Along each side of a model excavator's cab, one rail ties the tops of three pillars and carries the roof. Measured from the rear pillar's top hole, the middle pillar's hole is 30 mm forward at the same height, and the front pillar's is 60 mm forward and 10 mm lower. The roof hangs on M4 holes every 10 mm between the rear and middle pillars; a sun visor's bracket is screwed on two thirds of the way from the middle pillar to the front one, square to the slope. Someone may lift the finished model by its roof, which puts about 8.5 N on each rail. The kit's holes are 4.2 mm squares, and 20,000 rails are needed a year.

From the middle to the front pillar is √(30² + 10²) = 31.6 mm. That is no whole number of 10 mm pitches, so a standard straight strip can't span it. A cranked strip blanked in one piece does.

It is 0.8 mm DC01, 9.8 mm wide with round ends, tumbled and painted. Four holes lie on the level part at 10 mm. Three more divide the slope into equal steps of 10.5 mm, turned with it by 18.4°, which keeps 2.8 mm of steel between each hole and the slope's straight edges; at the round end the last hole's corners still have 2.1 mm. The last one meets the front pillar. The holes don't set the angle of the visor's bracket, since a round screw turns freely in a square hole: the bracket is held square to the slope by hand while its screw is tightened.

The piece is flat, so the same one serves both sides of the cab. With 8.5 N in the middle of a 30 mm span the moment is 64 N mm. The section through a hole has a modulus of 11.8 mm³, which gives 5 MPa. The width follows the kit's strips, not the load.

CAD program (FreeCAD, mm):

```python
"""Roof rail. Cranked strip: three pitches level, then three more while it falls by one.

The rear pillar's hole is the origin; x points forward and y down.
"""

import math
import FreeCAD as App
import Part
from FreeCAD import Vector

PITCH = 10
T = 0.8  # every steel piece
GAP = 0.2  # between neighbours on the grid
WIDTH = PITCH - GAP
HOLE, HOLE_R = 4.2, 0.5  # square hole for M4
UP = Vector(0, 0, 1)


def square_hole():
    hole = Part.makeBox(HOLE, HOLE, T, Vector(-HOLE / 2, -HOLE / 2, 0))
    return hole.makeFillet(HOLE_R, [e for e in hole.Edges if e.BoundBox.ZLength > T / 2])


def blanked(blank):
    return Part.Face(blank).extrude(UP * T)


def around(centre, angle, radius=WIDTH / 2):
    a = math.radians(angle)
    return centre + Vector(radius * math.cos(a), radius * math.sin(a), 0)


level, fall = Vector(3 * PITCH, 0, 0), Vector(3 * PITCH, PITCH, 0)
slope = math.degrees(math.atan2(fall.y, fall.x))
start, end = Vector(0, 0, 0), level + fall

# the bend is round on the outside and sharp on the inside
inside = around(level, 90 + slope / 2, WIDTH / 2 / math.cos(math.radians(slope / 2)))
blank = Part.Wire([
    Part.LineSegment(around(start, -90), around(level, -90)).toShape(),
    Part.Arc(around(level, -90), around(level, slope / 2 - 90), around(level, slope - 90)).toShape(),
    Part.LineSegment(around(level, slope - 90), around(end, slope - 90)).toShape(),
    Part.Arc(around(end, slope - 90), around(end, slope), around(end, slope + 90)).toShape(),
    Part.LineSegment(around(end, slope + 90), inside).toShape(),
    Part.LineSegment(inside, around(start, 90)).toShape(),
    Part.Arc(around(start, 90), around(start, 180), around(start, -90)).toShape(),
])

holes = [square_hole().translated(level * (k / 3)) for k in range(4)]
holes += [
    square_hole().rotated(Vector(0, 0, 0), UP, slope).translated(level + fall * (k / 3))
    for k in (1, 2, 3)
]

result = blanked(blank).cut(holes)
Part.show(result)
```
